Two of these struts work in every gripper, 2,400 a year. Each pushes a finger's tail outward when a crosshead comes down.

- Pin A, in the crosshead, and pin B, in the finger: both 4.98 across and 19.0 apart. This distance sets the grip.
- Both pins sit in forks 9 wide.
- The crosshead's fork ends 6.58 from pin A, and the strut swings 57° there.
- The finger's fork floor lies 12.5 from pin B, falling back to 14.5 on the strut's side. The strut stands at 55° to 90° to the finger's tail.
- Compression up to 2.95 kN, while the joints turn slowly.
- Plain bushes of 5 × 7 × 8, good for 140 MPa, are in stock.
- Greased, in the open, with workshop dust.

Pure compression between two pins asks for a straight bar. It is milled from C45 square bar to 30 × 12 × 8.8 and nickel plated, since it works in the open. In a 9 mm fork, 8.8 leaves 0.1 a side.

Each eye is reamed to 7 for a stock bush, which then carries 2,950 / (5 × 8) = 74 MPa. Both eyes are reamed in one set-up, because their 19 mm spacing decides where the grip locks. Round an eye 2.5 mm of metal remains above and below. The solid middle sees only 2,950 / (12 × 8.8) = 28 MPa, so the steel needs no hardening.

The ends reach 5.5 past the eyes, with 3.5 mm chamfers. The furthest corner then sweeps a radius of 6.3, inside the 6.58 that the crosshead allows. Both ends are alike, so the link can't be fitted the wrong way round.

The part in build123d (millimetres):

```python
"""Link. The crosshead's eye is the y axis; the finger's eye lies toward +x."""

from build123d import *

SINK = 0.3  # countersink at reamed mouths
EDGE = 0.3  # broken edge
FORK_W = 9
LINK_L = 19
LINK_H, LINK_W, LINK_END, LINK_CHAMFER = 12, FORK_W - 0.2, 5.5, 3.5
LINK_BUSH_OD = 7


def half_section(points):
    """The half section of a round piece, from (radius, z) corners."""
    with BuildSketch(Plane.XZ) as section:
        Polygon(*points, align=None)
    return section.sketch


def through_hole(d, length, sink=SINK):
    """A hole down from z = 0, countersunk at both ends."""
    r = d / 2
    with BuildPart(mode=Mode.PRIVATE) as cutter:
        revolve(half_section([(0, 0), (r + sink, 0), (r, -sink), (r, sink - length), (r + sink, -length), (0, -length)]), Axis.Z)
    return cutter.part


def cut(cutter, mouths, outward):
    """Takes the cutter out of the piece being built at each mouth; outward is the face's normal."""
    for mouth in mouths:
        add(Plane(mouth, z_dir=outward).location * cutter, mode=Mode.SUBTRACT)


with BuildPart() as link:
    with BuildSketch(Plane.XZ) as side:
        with Locations((LINK_L / 2, 0)):
            Rectangle(LINK_L + 2 * LINK_END, LINK_H)
        chamfer(side.vertices(), LINK_CHAMFER)
    extrude(amount=LINK_W / 2, both=True)
    chamfer(link.faces().filter_by(Axis.Y).edges(), EDGE)
    cut(through_hole(LINK_BUSH_OD, LINK_W), [(x, LINK_W / 2, 0) for x in (0, LINK_L)], (0, 1, 0))

result = link.part
```
